This half shell closes a toy robot's left forearm on the side of the body, over the elbow's gearbox; x runs from the seam toward the body, y forward, z up from the elbow axis along x. The gearbox reaches x = 6.5 between z = −17 and −57, 16.5 mm to each side and leaning back by 3°, and two screw heads on it, 3.8 mm across and 1.7 high, lie at z = −41.5 and −49.2; a copy for the right arm will have them at −40 and −50.6. Three pips over its gear pins, 3.9 mm across and 2.1 high, lie at z = −24, −36.2 and −39.9, and in the right arm at −24, −35.9 and −40.6. The outer half's three 4 mm bosses end 4 mm short of the seam (x = −4) at (15.8, −23.5) and 3 mm short of it at (11.5, −61.3) and (−13, −61.3), the upper arm's barrel, 17.5 mm in radius and with a shaft 15 mm to each side, turns through 90° and reaches x = 15.9, its 9 mm pivot runs from there to 20.3 beside a lug (y −4 to 6, z 10, x up to 20) that must stop the elbow just past straight with 116 N, and the hand's neck, y ±11 and x up to 10.8, enters at z = −69; 100,000 a year.

The gearbox has to be shut in by this half, yet its screw heads stand in the way. Over both arms the heads leave a free band from z = −43.4 to −47.3. One notched rib lies there, at −45.5, and the other at −31, above them all, where the pips leave −25.9 to −33.9 free. The same layout then serves a mirrored right shell.

I mould the part in ABS, 2 mm thick, pulled toward the body. The screws go in from this side, where the body hides them. Each has a 4.3 mm well, and its tube reaches 1.2 mm over the other half's boss, so the halves find each other before the screws pull.

The pivot turns in a 9.05 mm bore. Beside it a rib, turned by 2°, meets the lug end on: 116 N on 1.1 × 3.75 mm is 28 MPa, below the 42 or so at which ABS yields.

The hand lies mostly on this side of the seam, so the notch for its neck is cut 10.95 mm deep here.

CAD program (CadQuery, mm):

```python
"""Left forearm inner."""

import math
import cadquery as cq

X, Z = cq.Vector(1, 0, 0), cq.Vector(0, 0, 1)
WALL = 2.0  # shells
RIB = 1.1  # at its top
DRAFT, CORE_DRAFT = 1.5, 0.55  # degrees, on the skin and in cored holes
PLAY = 0.15  # beside what is trapped in a moulding, and across what runs in one
FAR = 130  # longer than any piece is deep


def tan(degrees):
    return math.tan(math.radians(degrees))


def rect(u0, u1, v0, v1, r=0.0):
    return [(u0, v0, r), (u1, v0, r), (u1, v1, r), (u0, v1, r)]


def outline(work, corners, inset=0.0):
    """A closed outline on a workplane through corners (u, v, radius), moved inward by inset."""
    flat = [cq.Vector(u, v) for u, v, _ in corners]
    hand = math.copysign(1, sum(a.cross(b).z for a, b in zip(flat, flat[1:] + flat[:1])))
    arcs = []
    for k, (corner, (_, _, r)) in enumerate(zip(flat, corners)):
        before, after = (corner - flat[k - 1]).normalized(), (flat[(k + 1) % len(flat)] - corner).normalized()
        turn = hand * math.atan2(before.cross(after).z, before.dot(after))
        inward = Z.cross(before + after).normalized() * hand
        corner = corner + inward * (inset / math.cos(turn / 2))
        r = r and max(r - math.copysign(1, turn) * inset, 0.25)
        leg = r * abs(math.tan(turn / 2))
        bulge = inward * math.copysign(r / math.cos(turn / 2) - r, turn)
        arcs.append([(p.x, p.y) for p in (corner - before * leg, corner + bulge, corner + after * leg)])
    path = work.moveTo(*arcs[0][0])
    for k, (_, middle, end) in enumerate(arcs):
        if corners[k][2]:
            path = path.threePointArc(middle, end)
        if k < len(arcs) - 1:
            path = path.lineTo(*arcs[k + 1][0])
    return path.close()


def pad(corners, h0, h1, draft, inset=0.0):
    """The outline (y, z) drawn from x = h0 to h1. It narrows on the way by draft; a negative draft widens it."""
    start = outline(cq.Workplane("YZ", origin=(h0, 0, 0)), corners, inset)
    end = outline(cq.Workplane("YZ", origin=(h1, 0, 0)), corners, inset + abs(h1 - h0) * tan(draft))
    return cq.Workplane(obj=cq.Solid.makeLoft([start.val(), end.val()], True))


def post(at, d, h0, h1, draft=0.0):
    """A round post or hole along x, d across at h0. It narrows toward h1 by draft; a negative draft widens it."""
    base, pull, long = cq.Vector(h0, *at), cq.Vector(h1 - h0, 0, 0), abs(h1 - h0)
    if not draft:
        return cq.Workplane(obj=cq.Solid.makeCylinder(d / 2, long, base, pull))
    return cq.Workplane(obj=cq.Solid.makeCone(d / 2, d / 2 - long * tan(draft), long, base, pull))


def bore(at, d, mouth, end):
    """A cored hole, d across at its end, that widens toward its mouth."""
    return post(at, d, end, mouth, -CORE_DRAFT)


def even(rows, pitch):
    """Rows at even steps, on curves that pass through the given ones and never overshoot them."""
    steps = [math.hypot(b[0] - a[0], max(abs(v - u) for u, v in zip(a[1:], b[1:]))) for a, b in zip(rows, rows[1:])]
    rates = [[(v - u) / h for u, v in zip(a, b)] for a, b, h in zip(rows, rows[1:], steps)]
    slopes = [rates[0], *([2 * p * q / (p + q) if p * q > 0 else 0 for p, q in zip(a, b)] for a, b in zip(rates, rates[1:])), rates[-1]]
    out, count = [], max(round(sum(steps) / pitch), 5)
    for i in range(count + 1):
        s, k = i * sum(steps) / count, 0
        while k < len(steps) - 1 and s > steps[k]:
            s, k = s - steps[k], k + 1
        t, h = s / steps[k], steps[k]
        out.append([(1 + 2 * t) * (1 - t) ** 2 * a + t * (1 - t) ** 2 * h * p + t * t * (3 - 2 * t) * b + t * t * (t - 1) * h * q
                    for a, b, p, q in zip(rows[k], rows[k + 1], slopes[k], slopes[k + 1])])
    return out


def flank(rows, inset, start, end, crown=0.0, crease=3.0, belly=0.5, pitch=7, blunt=15):
    """One side of a sculpted link, lofted through rows (v, u0, u1, h0, h1, c0, c1) and moved inward by inset.

    At v the seam runs from u0 to u1; the side rises to h0 and h1 at two creases, which lie c0 and c1 in from the seam's ends.
    crown bulges the face between the creases, crease is their breadth and belly the share of the height at which the rims bend over.
    start and end (along, across, high) round the two ends off, up to an edge of blunt degrees.
    The body reaches a little below its seam, where the piece is cut off.
    """
    below = -2 - 0.2 * inset
    cages = [[cq.Vector(u0, below), cq.Vector(u0 + belly * h0 * tan(2 * DRAFT), belly * h0), cq.Vector(u0 + c0, h0),
              cq.Vector((u0 + c0 + u1 - c1) / 2, (h0 + h1) / 2 + 2 * crown),
              cq.Vector(u1 - c1, h1), cq.Vector(u1 - belly * h1 * tan(2 * DRAFT), belly * h1), cq.Vector(u1, below)]
             for _, u0, u1, h0, h1, c0, c1 in rows]
    levels = []
    for k, cage in enumerate(cages):
        a, b = max(k - 1, 0), min(k + 1, len(rows) - 1)
        normals = [X, *((q - p).normalized().cross(Z) for p, q in zip(cage, cage[1:])), X * -1]
        moved = []
        for i, p in enumerate(cage):
            inward = (normals[i] + normals[i + 1]).normalized() if 0 < i < 6 else normals[i + i // 6]
            slope = (cages[b][i] - cages[a][i]).dot(inward) / (rows[b][0] - rows[a][0])
            moved.append(p + inward * (inset * math.hypot(1, slope) / inward.dot(normals[i])))
        levels.append((rows[k][0], moved))
    for way, radii in ((1, start), (-1, end)):
        (v, cage), *rest = levels[::way]
        along, across, high = (max(r - inset, 0.6) for r in radii)
        middle, half, top = (cage[0].x + cage[6].x) / 2, (cage[6].x - cage[0].x) / 2, cage[3].y
        cap = [(v + way * (inset + along * (math.cos(math.radians(blunt)) - math.cos(a))),
                [cq.Vector(middle + (p.x - middle) * (1 - across * (1 - math.sin(a)) / half),
                           min(p.y, p.y * (1 - high * (1 - math.sin(a)) / top))) for p in cage])
               for a in (math.radians(blunt + (90 - blunt) * k / 5) for k in range(6))]
        levels = (cap + rest)[::way]
    stations = even([[v, *(n for p in cage for n in (p.x, p.y))] for v, cage in levels], pitch)
    sections = []
    for v, *numbers in stations:
        share = (v - rows[0][0]) / (rows[-1][0] - rows[0][0])
        lean = tan(1) * (1 - 2 * share)  # the draft of both ends
        a, b, c, d, e, f, g = (cq.Vector(h, u, v + lean * h) for u, h in zip(numbers[::2], numbers[1::2]))
        reach = max(crease - 0.5 * inset, 0.6)
        c0, c1, e0, e1 = (p + (q - p).normalized() * min(reach, 0.6 * (q - p).Length) for p, q in ((c, b), (c, d), (e, d), (e, f)))
        curves = [(a, b, c0), (c0, c, c1), (c1, d, e0), (e0, e, e1), (e1, f, g)]
        sections.append(cq.Wire.assembleEdges([*(cq.Edge.makeBezier(list(curve)) for curve in curves), cq.Edge.makeLine(g, a)]))
    return cq.Workplane(obj=cq.Solid.makeLoft(sections))


def rib(a, b, top, thick=RIB):
    """A rib from a to b, thick at height top, that runs on into the shell."""
    a, b = cq.Vector(*a), cq.Vector(*b)
    aside = Z.cross((b - a).normalized()) * (thick / 2)
    corners = [(p.x, p.y, 0) for p in (a - aside, b - aside, b + aside, a + aside)]
    return pad(corners, top, top + 55, -0.6)


def nest(corners, depth, draft=1.0):
    """An opening or seat that has this outline at depth, and widens toward the seam."""
    return pad(corners, depth, -25, -draft)


SCREW_D, SCREW_WELL, SCREW_FLOOR = 2.0, 4.3, 1.5  # small screw
BOSS_WALL, SPIGOT = 1.3, 1.2

BOX_HALF = 9.0
ELBOW_BOX = [(-12, -12, 0), (2, -12, 6), (15, -16.5, 6), (32.7, -16.5, 1.5), (32.7, 16.5, 1.5), (15, 16.5, 6), (2, 12, 6),
             (-12, 12, 0)]  # outline of the elbow gearbox
IDLER_REACH = 0.5 * (56 + 40) / 2  # module and teeth of the elbow wheel and the axle gear


def hub(r, h, slope, deep):
    """The profile of a barrel whose end is bevelled to r."""
    return [(0, -6, 0), (r + slope + 0.6, -6, 0), (r + slope, h - deep, 2.5), (r, h, 2.5), (0, h, 0)]


BARREL_HALF = 15.9
ELBOW_BOX_X, ELBOW_BOX_TURN = 2.5, -3  # the gearbox's place in the forearm
ELBOW_PIVOT_D = 9
ELBOW_STOP_LEVER, ELBOW_OVERRUN = 10, 2  # height of the upper arm's lug and of the rib that meets it, over the elbow's axis; degrees past straight at which they meet
ELBOW_LUG_Y = (-4, 6)
WRIST_Z = -69
FOREARM_ROWS = [(WRIST_Z, -20.5, 18.5, 15.5, 15.5, 5, 5), (-50, -26, 22, 19.3, 19.3, 7, 6), (-27, -28, 22.5, 20.5, 20.5, 7, 5),
                (-4, -26, 19.5, 19.6, 19.6, 6, 4)]
FOREARM_SEAM = [(15.8, -23.5, 4), (11.5, -61.3, 3), (-13, -61.3, 3)]
FOREARM_RIBS = (-31, -45.5)
ELBOW_HUB_R, ELBOW_HUB, ELBOW_CAP_D = 16, 23.5, 12.5
CAP_SEAT = ELBOW_HUB - 0.8
HAND_X = -4
NECK_HALF = (6.8, 11)


def forearm_skin(t):
    skin = flank(FOREARM_ROWS, t, (2, 2, 2), (5, 4, 1.2), crown=1.5, crease=3, belly=0.55, pitch=5)
    profile = [(r or -t, h, round_) for r, h, round_ in hub(ELBOW_HUB_R - 3, ELBOW_HUB, 3, 3)]
    section = cq.Workplane(cq.Plane((0, 0, 0), (0, 0, -1), (0, -1, 0)))
    return skin.union(outline(section, profile, t).revolve(360, (0, 0), (0, 1)))


def forearm_openings():
    """For the upper arm at any bend, and for the hand's neck."""
    fork = [(-17.9, 25, 0), (-17.9, -8, 9), (-8, -17.9, 17), (8, -17.9, 0), (11.5, -15.5, 0), (35, -15.5, 0), (35, 25, 0)]
    return [nest(fork, BARREL_HALF + 0.35, 0.6),
            nest(rect(-NECK_HALF[1] - PLAY, NECK_HALF[1] + PLAY, WRIST_Z - 4, WRIST_Z + 3), NECK_HALF[0] + PLAY - HAND_X)]


def forearm_ribs():
    ground = [(-y, -IDLER_REACH - x, r) for x, y, r in ELBOW_BOX]
    seat = pad(ground, BOX_HALF + 0.1 - ELBOW_BOX_X, -5, -0.6, -0.15).rotate((0, 0, 0), (1, 0, 0), ELBOW_BOX_TURN)
    top = 3 - ELBOW_BOX_X
    ribs = [rib((-32, z), (28, z), top).cut(seat) for z in FOREARM_RIBS]
    ribs.append(rib((-2, -64), (-2, -52), top + 2).cut(seat))
    stop = rib((ELBOW_LUG_Y[0], ELBOW_STOP_LEVER), (-ELBOW_HUB_R, ELBOW_STOP_LEVER), BARREL_HALF)
    ribs.append(stop.rotate((0, 0, 0), (1, 0, 0), ELBOW_OVERRUN))
    return ribs


def make_left_forearm_inner():
    # the skin less its room, with the ribs and the bosses of its seam
    tube = SCREW_WELL + 2 * BOSS_WALL
    room = forearm_skin(WALL)
    for u, v, meet in FOREARM_SEAM:
        room = room.cut(post((u, v), tube, -meet - SPIGOT, 70, -0.6))
    for kept in forearm_ribs():
        room = room.cut(kept)
    beyond = cq.Workplane("YZ").rect(1000, 1000).extrude(-FAR)
    half = forearm_skin(0).cut(beyond).cut(room)

    # each boss has a well for the head, and a socket that takes the other half's boss
    for u, v, meet in FOREARM_SEAM:
        half = half.union(post((u, v), tube, -meet - SPIGOT, 0, -0.6))
    for u, v, meet in FOREARM_SEAM:
        half = (
            half.cut(post((u, v), SCREW_WELL, SCREW_FLOOR - meet, 70, -0.6))
            .cut(post((u, v), 2 * (SCREW_D + PLAY), -meet, -meet - 2))
            .cut(post((u, v), SCREW_D + 2 * PLAY, -meet - 1, 3 - meet))
        )

    for opening in forearm_openings():
        half = half.cut(opening)

    # the elbow's pivot, with a groove and the cap's seat on the outside
    groove = cq.Workplane("YZ", origin=(ELBOW_HUB - 0.6, 0, 0)).circle(10.2).circle(9).extrude(3.6)
    return (
        half.union(post((0, 0), ELBOW_PIVOT_D + 3.2, BARREL_HALF + 0.25, ELBOW_HUB - 1.5, -0.6))
        .cut(bore((0, 0), ELBOW_PIVOT_D + 0.05, 10, ELBOW_HUB - WALL))
        .cut(groove)
        .cut(post((0, 0), ELBOW_CAP_D, CAP_SEAT, 30))
    )


result = make_left_forearm_inner()
```
